Two side walls carry a 112 kg mobile robot's chassis, 400 a year. In x rearward from mid-length and z above the floor (mm), each takes M6 cross-bar screws at (-62, 145), (240, 145), (-112, 195), each with a 3 mm dowel at +6, +6; M5 bracket screws at (-205, 254), (-170, 254), (-202, 125), (-202, 172); M6 spring-bracket screws at (109, 253), (131, 253); M5 skin posts at x -150 and 170, z 155 and 255; M5 edge screws at z 106 (x ±184, ±207), z 304 (x -205, -60, 100, 255; dowel at 20) and x 272 (z 216); a wheel arm's M10 pivot at (-158, 45) and 10 mm stop pin at (75, 88). An 80 mm motor passes at (0, 100), moving -15 to +9; a scanner sees out at z 192 to 226 ahead of x -185; a hand reaches plugs at (-107, 252). Caster plates lie under both ends at z 100 to 106, from x ±150 outward. A beam 40 mm wide and 3 mm thick joins the two wheel arms; it passes under the wall at (-100, 45) and swings with them.

Nearly everything bolts to this wall's face or edges, so I make it one flat plate: 6061-T6, laser cut, then drilled, reamed and tapped.

The edge screws set the thickness. At 10 mm, an M5 thread in the edge keeps 2.5 mm of metal on each side, and the threads run 13 mm deep.

The motor's opening is 98 mm wide and open at the bottom, because the drooping motor reaches down to z 45. Its top at z 158 clears the raised motor by about 9 mm. Ahead of it a lug runs down to z 30 to hold the pivot.

The front edge is notched from z 192 to 226, back to x -185, for the scanner's view. A 70 × 80 mm window lets a hand in to the plugs. A second window, 130 × 70 mm, takes out a quarter of a kilogram where nothing is fixed. The dowel and stop pin holes are press fits. Powder coat protects the faces, with the seats masked.

The model, in CadQuery:

```python
"""Side wall, drawn flat: X runs rearward from mid-length, Y up from the floor, and Z through the thickness."""

import math
import cadquery as cq

LEAD = 0.4  # lead-in chamfer
GRIP = 0.03  # interference of a pressed seat
CLEAR = {2.5: 2.9, 3: 3.4, 4: 4.5, 5: 5.5, 6: 6.6, 8: 9, 10: 11}  # ISO 273 medium
DOWEL_D = 3
DOWEL_L = 16
SLOT_Z = (192, 226)
CHEEK_T = 10
CHEEK_X = (-220, 272)
EDGE_THREAD = 13
BED_Z = 100
BED_T = 6
BED_X = 150
BED_SCREW_X = (184, 207)
LID_Z = 304
LID_T = 6
LID_SCREW_X = (-205, -60, 100, 255)
LID_DOWEL_X = 20
BAR = 20
BAR_X = (-62, 240)
BAR_DOWEL = 6
TRAY_Z = 155
LEDGE_Z = 238
RETAINER_DROP = 22
SHELF_SCREWS, BULKHEAD_SCREWS = [(-205, 254), (-170, 254)], [(-202, 125), (-202, 172)]
STOP_X = 75
STOP_Z = 88
STOP_PIN = 10
PIVOT_X = -158
PIVOT_Z = 45
PIVOT_LUG = 15
SPRING_X = 120
SPRING_Z = 116
SPRING_L = 80
SEAT_T = 4
JACK_TRAVEL = 25
BRACKET_Z = SPRING_Z + SPRING_L + SEAT_T + JACK_TRAVEL
BRACKET_SCREWS = [(SPRING_X + dx, BRACKET_Z + 28) for dx in (-11, 11)]
SKIN_POSTS = [(x, z) for x in (-150, 170) for z in (155, 255)]
HAND_HOLE = (-107, 252)
LACING_BAR = (-112, 195)
BARS = [*((x, TRAY_Z - BAR / 2) for x in BAR_X), LACING_BAR]
BAR_DOWELS = [(x + BAR_DOWEL, z + BAR_DOWEL) for x, z in BARS]


def outline(points):
    """A closed outline through (x, y), from a sharp first corner; a third number rounds that corner."""
    path = cq.Workplane("XY").moveTo(*points[0])
    for before, here, after in zip(points, points[1:], [*points[2:], points[0]]):
        if len(here) == 2:
            path = path.lineTo(*here)
            continue
        p, size = cq.Vector(*here[:2]), here[2]
        a = (cq.Vector(*before[:2]) - p).normalized()
        b = (cq.Vector(*after[:2]) - p).normalized()
        half = math.acos(max(-1, min(1, a.dot(b)))) / 2
        back = size / math.tan(half)
        start, end = p + a * back, p + b * back
        middle = p + (a + b).normalized() * (size / math.sin(half) - size)
        path = path.lineTo(start.x, start.y).threePointArc((middle.x, middle.y), (end.x, end.y))
    return path.close()


def slab(length, width, at, r):
    """Rectangular pad as thick as the cheek, with corner radius r."""
    pad = cq.Workplane("XY").box(length, width, CHEEK_T, centered=(True, True, False))
    return pad.edges("|Z").fillet(r).translate((*at, 0))


def rod(d, depth, at, plane, origin):
    """Round rods running from origin along the normal of a plane."""
    return cq.Workplane(plane, origin=origin).pushPoints(at).circle(d / 2).extrude(depth)


front, rear = CHEEK_X
sill = BED_Z + BED_T
edge = [(front, sill), (5 - BED_X, sill, 4), (5 - BED_X, BED_Z - 6, 5), (PIVOT_X - PIVOT_LUG, PIVOT_Z + 10, 20),
        (PIVOT_X - PIVOT_LUG, PIVOT_Z - PIVOT_LUG, 14), (PIVOT_X + PIVOT_LUG, PIVOT_Z - PIVOT_LUG, 14), (PIVOT_X + 45, 72, 20),
        (-49, 72, 5), (-49, 158, 40), (49, 158, 40), (49, 72, 5), (100, 72, 10), (140, sill, 10),
        (rear, sill), (rear, LID_Z), (front, LID_Z), (front, SLOT_Z[1], 3), (-185, SLOT_Z[1], 5), (-185, SLOT_Z[0], 5), (front, SLOT_Z[0], 3)]

cheek = (
    outline(edge).extrude(CHEEK_T)
    .cut(slab(130, 70, (10, 235), 15))
    .cut(slab(70, 80, HAND_HOLE, 10))  # to the controller's plugs
)

# stop pin seat, chamfered at both mouths
cheek = cheek.cut(rod(STOP_PIN - GRIP, CHEEK_T, [(STOP_X, STOP_Z)], "XY", (0, 0, 0)))
cheek = (
    cheek.edges("%CIRCLE")
    .edges(cq.selectors.BoxSelector((STOP_X - 1, STOP_Z - 1, -1), (STOP_X + 1, STOP_Z + 1, CHEEK_T + 1)))
    .chamfer(LEAD)
)

# holes through the thickness
for d, at in [
    (10.1, [(PIVOT_X, PIVOT_Z)]),
    (DOWEL_D - GRIP, BAR_DOWELS),
    (CLEAR[5], SHELF_SCREWS + BULKHEAD_SCREWS),
    (CLEAR[6], BARS),
    (6, BRACKET_SCREWS),
    (5, SKIN_POSTS),
]:
    cheek = cheek.cut(rod(d, CHEEK_T, at, "XY", (0, 0, 0)))

# holes into the top, bottom and rear edges
cheek = (
    cheek
    .cut(rod(DOWEL_D - GRIP, DOWEL_L - LID_T, [(LID_DOWEL_X, CHEEK_T / 2)], "XZ", (0, LID_Z, 0)))
    .cut(rod(5, EDGE_THREAD, [(x, CHEEK_T / 2) for x in LID_SCREW_X], "XZ", (0, LID_Z, 0)))
    .cut(rod(5, EDGE_THREAD, [(s * x, CHEEK_T / 2) for x in BED_SCREW_X for s in (-1, 1)], "XZ", (0, sill + EDGE_THREAD, 0)))
    .cut(rod(5, EDGE_THREAD, [(LEDGE_Z - RETAINER_DROP, CHEEK_T / 2)], "YZ", (rear - EDGE_THREAD, 0, 0)))
)

result = cheek
```
